One linear actuator works both fingers of a robot's gripper. This piece links its rod to the two finger cranks.

- Datum: the rod's shoulder with the gripper shut; x runs forward, z across toward the fingers. The rod ends in an M6 thread 6 mm long.
- Two dowel pins, 5 x 20 mm, lie across at x 19, z 11 and -11. They slide in the cranks' slots.
- The cranks are 8 mm thick and 14 mm wide, in the middle plane. They pivot at x 25, z 46 and -46, and reach 42 mm inward.
- Side plates 22 mm apart enclose it. Fixed blocks begin at z 18 and -18.
- Travel: 25 mm forward. The rod must not be able to turn.
- Peak pull: 1,400 N.
- 60 a year.

Both cranks come in at the middle, so the piece is a fork. I profile a block 25 x 34 mm from 7075 plate, ream the pin holes across it, and cut a slot 8.4 mm wide from the front. The cranks have 0.2 mm a side in it.

The block is 21.6 mm thick, 0.2 mm short of each side plate. The plates therefore guide it and stop it from turning, with no extra key. The rod is screwed in up to its shoulder with thread locker, so that it cannot turn in the block either.

Each pin carries 700 N at the peak, or about 800 N when its crank stands slanted. It is held in both cheeks over 11.6 mm in all, which gives 14 MPa.

The slot stops 6 mm from the back, and that web takes the whole M6 thread. At 1,400 N its threads shear at about 20 MPa. With so short a thread I prefer the stronger alloy.

The part in CadQuery (millimetres):

```python
"""Crosshead. The brief's x 0, the rod's shoulder, is x 89 here; z is the same."""

import cadquery as cq

PALM_X = (78, 88)
PALM_GAP = 11
TONGUE_T = 8
CRANK_PIN = (108, 11)
SNUG = 0.01  # the holes that hold dowels (m6) are this much under size


def make_crosshead():
    back, front = PALM_X[1] + 1, CRANK_PIN[0] + 6
    floor = PALM_X[1] + 7
    width = 2 * (PALM_GAP - 0.2)

    body = (
        cq.Workplane("XY", origin=(back, 0, 0))
        .box(front - back, width, 34, centered=(False, True, True))
        .edges("|Y")
        .fillet(2)
    )
    slot = cq.Workplane("XY", origin=(floor, 0, 0)).box(
        front - floor, TONGUE_T + 0.4, 34, centered=(False, True, True)
    )
    pins = (
        cq.Workplane("XZ")
        .pushPoints([CRANK_PIN, (CRANK_PIN[0], -CRANK_PIN[1])])
        .circle((5 - SNUG) / 2)
        .extrude(width / 2, both=True)
    )
    thread = cq.Workplane("YZ", origin=(back, 0, 0)).circle(6 / 2).extrude(6)
    return body.cut(slot).cut(pins).cut(thread)


result = make_crosshead()
```
